Two circuit boards of a servo drive hang on this upright end of a small metal box, which also sheds their heat and takes the host's M4 earth lead. Heights run from the box's underside, and y from the stage's centreline, front negative. It stands against an 8 mm thick floor, with M3 screws at y -25 and 17, height 4 mm. Board standoffs with 6 mm M3 studs sit at (-14, 36), (-10.5, 74.4), (27, 75) and (27, 30.5). A 38 x 16 mm heat block with corners of 3.5 mm radius, centred at (10.5, 42), has M3 threads 12 mm either side. Sheet skins close the box at y -40.5 and 32.5 and at height 86.5 mm, and end 8 mm outside the wall's inner face. Their M2.5 screws enter 4.2 mm outside that face at heights 4 and 81 in front and 4 and 64 behind, and 4.6 mm outside it on top, at y ±26. 200 yearly.

The skins need threads in the wall's edges, and the heat needs metal to spread in; a bent sheet gives neither. So the wall is an 8 mm plate of 6061-T6, milled, 73 mm wide and 86.5 mm high. Its passivation still conducts, which lets the skins share the earth screw.

The M2.5 edge threads keep at least 1.9 mm of metal on either side. Their mouths are countersunk, because the skins' sunk heads reach through the sheet.

A 1 mm rebate along the foot sets the wall on the floor's end. A pocket 1 mm deep, with 0.1 mm of play all round, keeps the heat block from turning. The M3 screws of floor and heat block sit in 6 mm counterbores 3.2 mm deep, so nothing but the earth terminal stands out. The standoffs and the earth screw have threads right through.

The part in CadQuery (millimetres):

```python
"""Box wall. Its inner face lies in X = 0."""

import cadquery as cq


def row(count, pitch, middle=0):
    """Evenly spaced places about a middle."""
    return [middle + (k - (count - 1) / 2) * pitch for k in range(count)]


PITCH = {2.5: 0.45, 3: 0.5, 4: 0.7}
CLEARANCE = {2.5: 2.9, 3: 3.4, 4: 4.5}
HEAD_DEPTH = 3.2  # of a counterbore for M3
SMALL_COUNTERBORE = 6  # for M3, where an edge is near
BOX_L, BOX_FRONT, BOX_REAR, BOX_H = 55, -42, 34, 88
SKIN_T = 1.5
BOX_PLATE = 8  # floor and wall
INSIDE_FRONT, INSIDE_REAR, INSIDE_TOP, WALL_X = BOX_FRONT + SKIN_T, BOX_REAR - SKIN_T, BOX_H - SKIN_T, BOX_PLATE - BOX_L
LOW_SCREW_Z, PANEL_INSET, HOOD_INSET, HOOD_SCREWS = BOX_PLATE / 2, 3.8, 3.4, row(2, 52)
LOW_SCREWS = [(PANEL_INSET - BOX_L, LOW_SCREW_Z), (-PANEL_INSET, LOW_SCREW_Z)]  # x, z
PANEL_SCREWS = [(PANEL_INSET - BOX_L, 81)] + LOW_SCREWS
BACK_SCREWS = [(PANEL_INSET - BOX_L, 64)] + LOW_SCREWS
SKIN_RELIEF = 3
SKIN_THREAD = 5.5
EARTH_Y = -25
EARTH_Z = 20
REBATE, WALL_SCREWS = 1, row(2, 42, -4)  # the wall's seat on the floor
SPREADER_Y, SPREADER_Z, SPREADER_L, SPREADER_W, SPREADER_R, SPREADER_SCREWS = 10.5, 42, 38, 16, 3.5, row(2, 24)
SPREADER_PLAY = 0.1
BOARD_HOLES = [(-14, 36), (-10.5, 74.4), (27, 75), (27, 30.5)]  # y, z; the last is earthed


def drilled_depth(d, thread):
    """A blind hole is drilled three pitches deeper than its thread."""
    return thread + 3 * PITCH[d]


def tapped(body, face, points, d, thread, relief):
    """Countersunk blind threads at points of a workplane."""
    body = body.copyWorkplane(face).pushPoints(points).cskHole(d, relief, 90, depth=thread)
    return body.copyWorkplane(face).pushPoints(points).hole(d - PITCH[d], drilled_depth(d, thread))


INSIDE_W = INSIDE_REAR - INSIDE_FRONT
WALL_BOLTS = [(y, LOW_SCREW_Z) for y in WALL_SCREWS] + [(SPREADER_Y + y, SPREADER_Z) for y in SPREADER_SCREWS]
WALL_EDGE_HOLES = [
    (cq.Workplane("XZ", origin=(0, INSIDE_FRONT, 0)), [(x - WALL_X, z) for x, z in PANEL_SCREWS[:2]]),
    (cq.Workplane("ZX", origin=(0, INSIDE_REAR, 0)), [(z, x - WALL_X) for x, z in BACK_SCREWS[:2]]),
    (cq.Workplane("XY", origin=(0, 0, INSIDE_TOP)), [(HOOD_INSET - BOX_PLATE, y) for y in HOOD_SCREWS]),
]

floor_seat = cq.Workplane("XY", origin=(-REBATE, INSIDE_FRONT, 0)).box(REBATE, INSIDE_W, BOX_PLATE, centered=False)
spreader_seat = (
    cq.Workplane("YZ", origin=(-REBATE, SPREADER_Y, SPREADER_Z))
    .rect(SPREADER_L + 2 * SPREADER_PLAY, SPREADER_W + 2 * SPREADER_PLAY)
    .extrude(REBATE)
    .edges("|X")
    .fillet(SPREADER_R + SPREADER_PLAY)
)

wall = (
    cq.Workplane("XY", origin=(-BOX_PLATE, INSIDE_FRONT, 0))
    .box(BOX_PLATE, INSIDE_W, INSIDE_TOP, centered=False)
    .cut(floor_seat)
    .cut(spreader_seat)
    .copyWorkplane(cq.Workplane("ZY", origin=(-BOX_PLATE, 0, 0)))
    .pushPoints([(z, y) for y, z in WALL_BOLTS])
    .cboreHole(CLEARANCE[3], SMALL_COUNTERBORE, HEAD_DEPTH)
    .copyWorkplane(cq.Workplane("YZ"))
    .pushPoints(BOARD_HOLES)
    .hole(3)
    .copyWorkplane(cq.Workplane("YZ"))
    .pushPoints([(EARTH_Y, EARTH_Z)])
    .hole(4)
)
for face, points in WALL_EDGE_HOLES:
    wall = tapped(wall, face, points, 2.5, SKIN_THREAD, SKIN_RELIEF)

result = wall
```
